- The visible head of a white desk robot, over a base of 70×62 with corners of 10. 5,000 a year.
- Datum: pan axis at the head's lower rim; x right, y rear, z up, mm. Top at z 68, which is 92 above the desk.
- Floor inside: 65.7×57.7, lip top z 4; barbs 7 wide, 0.7 proud, at x ±12, front and rear, catching at z 2.3.
- Face lens: 48×28.5×1.2 on 0.1 tape, centre z 34; picture 35×17.5.
- Display gasket: foam with a slick skin, 1.5 thick and squeezed to 1, top edge z 48.5; touches the front wall at y −28.2 and must not be dragged during fitting.
- Carrier plate: y −15 to −13; its two top corners, x 19.5 to 25.5 each side, reach z 65.2 and need holding.
- Touch foil: upper face z 66.
- Buzzer behind, z 39.
- Loads: 100 N on the crown, 50 N on the lens, falls from a desk.
- Removable by hand; no screws in view.

A smooth white skin at 5,000 a year means moulded ABS, with one slide for the face and one for the back. The outside leans in by 0.5° and the crown is rounded to 9 mm. Walls are 2 mm just above the rim, whose outer edge is rounded to 3 mm and ends in a land of 0.3 mm, and grow to about 2.5 mm under the crown, since the core has more draft than the outside. Round the lens they are 2.5 mm, because lens and tape take 1.3 and a 1.2 mm ledge must remain.

Six ribs on the side walls stand on the floor's lip and carry a leaning hand. Front and rear walls have none, so they can bow over the barbs. The barbs catch in two blind pockets in front, which need a lifter in the core, and two windows behind, where a mould slide can reach through.

Two pairs of forks under the crown hold the carrier's corners. Their flared mouths let the shell come down 0.6 mm forward, clear of the gasket, and move back near the end of its travel. The gasket is still dragged a little: over the last 3.8 mm the wall slides down it with 0.5 mm of squeeze. Its top edge has passed the opening before the squeeze begins, so it cannot catch there, and it presses with only 1 N. It must be bought with its slick skin, which keeps the drag below that. Even so, this misses the brief, which allows no drag. To meet it, the gasket needs a thin PET film on its face, with the same window and within the 1.5 mm, folded back over the top edge of the display's board and stuck behind it. The wall then slides on the film, which takes the pull, and the foam is only pressed.

Seven slots, each 1.5 × 10 mm, let the buzzer out at the rear.

The part in build123d (millimetres):

```python
"""Head shell."""

import math
from build123d import *

WIDTH = 70
DEPTH = 62
HEIGHT = 92
CORNER_R = 10
CROWN_R = 9
EDGE_R = 3  # the lower outer edge
HEAD_Z = 24
FACE_Z = 58
LENS_W, LENS_H, LENS_R = 48, 28.5, 1
DRAFT = 0.5  # the polished shells lean in by this angle
WALL = 2
RIB = 1.2
CORE_DRAFT = 1  # inside the shells
PLAY = 0.1  # a side, between pieces that locate each other
CUT_PLAY = 0.2  # a side, round pieces that are cut from sheet or board
LEAD_IN = 0.3
LENS_T, TAPE_T = 1.2, 0.1
FACE_WALL = 2.5  # round the lens, so that its ledge fills
VIEW_W, VIEW_H = 36, 19  # round the active area of 35 x 17.5
FLOOR_Z = 23
FLOOR_LIP = 3
BARB_X, BARB_Z, BARB_W = 12, 26.2, 7  # two barbs on the front lip and two on the rear; the shell's walls bow over them
BARB, BARB_LAND, BARB_WINDOW_H = 0.7, 0.2, 5.2
BARB_LEAD, BARB_CATCH = 35, 50  # to the way of the shell, so that it goes on and comes off by hand
SHELL_SEAT, SHELL_RIB, SHELL_RIB_PITCH = 1.4, 1.4, 18  # six ribs in the shell stand on the lip
CAM_SHIFT, CAM_RISE, CAM_LAND = 0.6, 0.8, 3.8  # the shell goes on this far forward, clear of the gasket; the rear barbs draw it back just before it seats
CARRIER_Y = -13  # its rear face
CARRIER_TOP = 89.2
FORK_X, FORK_PITCH, FORK_L, FORK_H = 22.5, 3.4, 11, 6.5  # a pair of forks for each top corner of the carrier
SOUND_SLOTS, SOUND_PITCH, SOUND_W, SOUND_H = 7, 3.5, 1.5, 10  # in the back of the head
MAIN_Z = 63
HEAD_H = HEIGHT - HEAD_Z
RIM_CUT = 0.3  # the head's rim ends this far up its round edge, in a land
CEILING_Z = HEIGHT - WALL
FLOOR_INSET = WALL + 1.5 * PLAY
BARB_Y = DEPTH / 2 - FLOOR_INSET - (BARB_Z - FLOOR_Z) * math.tan(math.radians(CORE_DRAFT))  # the lip's outer face, at the barb's root
BARB_RISE, BARB_NOSE = (BARB / math.tan(math.radians(angle)) for angle in (BARB_CATCH, BARB_LEAD))


def lean(height):
    """How far a drafted wall moves in over that height."""
    return height * math.tan(math.radians(DRAFT))


def level(z):
    return Plane.XY.offset(z)


def front(y, z):
    """An upright plane that looks forward."""
    return Plane((0, y, z), x_dir=(1, 0, 0), z_dir=(0, -1, 0))


def rear(y, z):
    """An upright plane that looks backward."""
    return Plane((0, y, z), x_dir=(-1, 0, 0), z_dir=(0, 1, 0))


FACE_PLANE = front(lean(FACE_Z - HEAD_Z + RIM_CUT) - DEPTH / 2, FACE_Z - HEAD_Z).rotated((-DRAFT, 0, 0))


def drafted_block(inset, height, top_r, draft=DRAFT):
    """The plan of head and base, drawn in by inset and raised with draft to a round top edge."""
    with BuildPart() as block:
        with BuildSketch():
            RectangleRounded(WIDTH - 2 * inset, DEPTH - 2 * inset, CORNER_R - inset)
        extrude(amount=height, taper=draft)
        fillet(block.edges().group_by(Axis.Z)[-1], top_r)
    return block.part


def lens_seat():
    with BuildSketch() as seat:
        RectangleRounded(LENS_W + 2 * CUT_PLAY, LENS_H + 2 * CUT_PLAY, LENS_R + CUT_PLAY)
    return seat.sketch


def face_opening():
    """The lens seat and the opening behind it, in the head shell's coordinates."""
    with BuildPart() as opening:
        extrude(FACE_PLANE * lens_seat(), amount=-LENS_T - TAPE_T, taper=2)
        with BuildSketch(FACE_PLANE):
            RectangleRounded(VIEW_W + 0.6, VIEW_H + 0.6, LENS_R)
        extrude(amount=-WALL - 1, taper=2)
    return opening.part


def sound_slots():
    """The buzzer's grille, in the head shell's coordinates"""
    with BuildPart() as slots:
        with BuildSketch(rear(DEPTH / 2, MAIN_Z - HEAD_Z)):
            with GridLocations(SOUND_PITCH, 0, SOUND_SLOTS, 1):
                SlotOverall(SOUND_H, SOUND_W, rotation=90)
        extrude(amount=-WALL - 1, taper=2)
    return slots.part


def barb_openings(y, height):
    """The outlines of the shell's openings for two barbs, in the head shell's coordinates."""
    sill = BARB_Z - HEAD_Z + (FLOOR_INSET - WALL) * BARB_RISE / BARB
    with BuildSketch(rear(y, sill + height / 2)) as outlines:
        with GridLocations(2 * BARB_X, 0, 2, 1):
            RectangleRounded(BARB_W + 1, height, 0.3)
    return outlines.sketch


def barb_seats():
    """Two blind pockets in the front wall and, in line with them, two windows in the rear wall"""
    with BuildPart() as seats:
        extrude(barb_openings(-BARB_Y - BARB - CUT_PLAY, BARB_RISE + BARB_LAND + BARB_NOSE), amount=WALL)
        extrude(barb_openings(DEPTH / 2, BARB_WINDOW_H), amount=-WALL - 1)
    return seats.part


def head_room(grow=0):
    """The hollow of the head shell, without its ribs."""
    with BuildPart() as room:
        with Locations((0, 0, -RIM_CUT)):
            add(drafted_block(WALL - grow, HEAD_H - WALL + RIM_CUT + grow, CROWN_R - WALL - 0.5 + grow, CORE_DRAFT))
        # The thicker wall round the lens begins in a ramp and runs out under the crown
        with BuildSketch(Plane(FACE_PLANE.origin, x_dir=FACE_PLANE.y_dir, z_dir=(-1, 0, 0))):
            start = -LENS_H / 2 - WALL
            Polygon((start - 8, 0), (start - 8, WALL - 0.3 - grow), (start, FACE_WALL - grow), (start + 42, FACE_WALL - grow), (start + 42, 0), align=None)
        extrude(amount=(WIDTH - CORNER_R) / 2, both=True, mode=Mode.SUBTRACT)
    return room.part


seat, tip = FLOOR_Z + WALL + FLOOR_LIP - HEAD_Z, CARRIER_TOP - HEAD_Z
mouth, ceiling, drop = CEILING_Z - FORK_H - HEAD_Z, CEILING_Z - HEAD_Z, HEAD_H - seat
with BuildPart() as ribs:  # three on each side wall, which leaves front and rear free to bow
    with BuildSketch(-level(HEAD_H)):
        with GridLocations(WIDTH - 2 * WALL, SHELL_RIB_PITCH, 2, 3):
            Rectangle(2 * (SHELL_SEAT + lean(drop)), SHELL_RIB + 2 * lean(drop))
    extrude(amount=drop, taper=DRAFT)
with BuildPart() as forks:  # they hold the top of the carrier; their mouths are flared
    with BuildSketch(level(ceiling + 0.5)):
        with Locations((0, CARRIER_Y - WALL / 2)), GridLocations(2 * FORK_X, 0, 2, 1), GridLocations(FORK_PITCH, 0, 2, 1):
            Rectangle(RIB + 0.2, FORK_L)
    extrude(amount=-FORK_H - 0.5, taper=DRAFT)
    with BuildSketch(Plane.YZ):
        fore, aft, ramp = CARRIER_Y - WALL - PLAY, CARRIER_Y + PLAY, tip - LEAD_IN - CAM_LAND
        Polygon((fore - 1, mouth), (aft + (ramp - mouth) * CAM_SHIFT / CAM_RISE, mouth), (aft, ramp), (aft - lean(4), ceiling),
                (fore + lean(4), ceiling), (fore, ramp), align=None)
    extrude(amount=WIDTH / 2, both=True, mode=Mode.SUBTRACT)
with BuildPart() as shell:
    with Locations((0, 0, -RIM_CUT)):
        add(drafted_block(0, HEAD_H + RIM_CUT, CROWN_R))
    fillet(shell.edges().group_by(Axis.Z)[0], EDGE_R)
    split(bisect_by=Plane.XY, keep=Keep.TOP)
    add(head_room() - ribs.part - forks.part, mode=Mode.SUBTRACT)
    add(barb_seats(), mode=Mode.SUBTRACT)
    add(face_opening(), mode=Mode.SUBTRACT)
    add(sound_slots(), mode=Mode.SUBTRACT)

result = shell.part
```
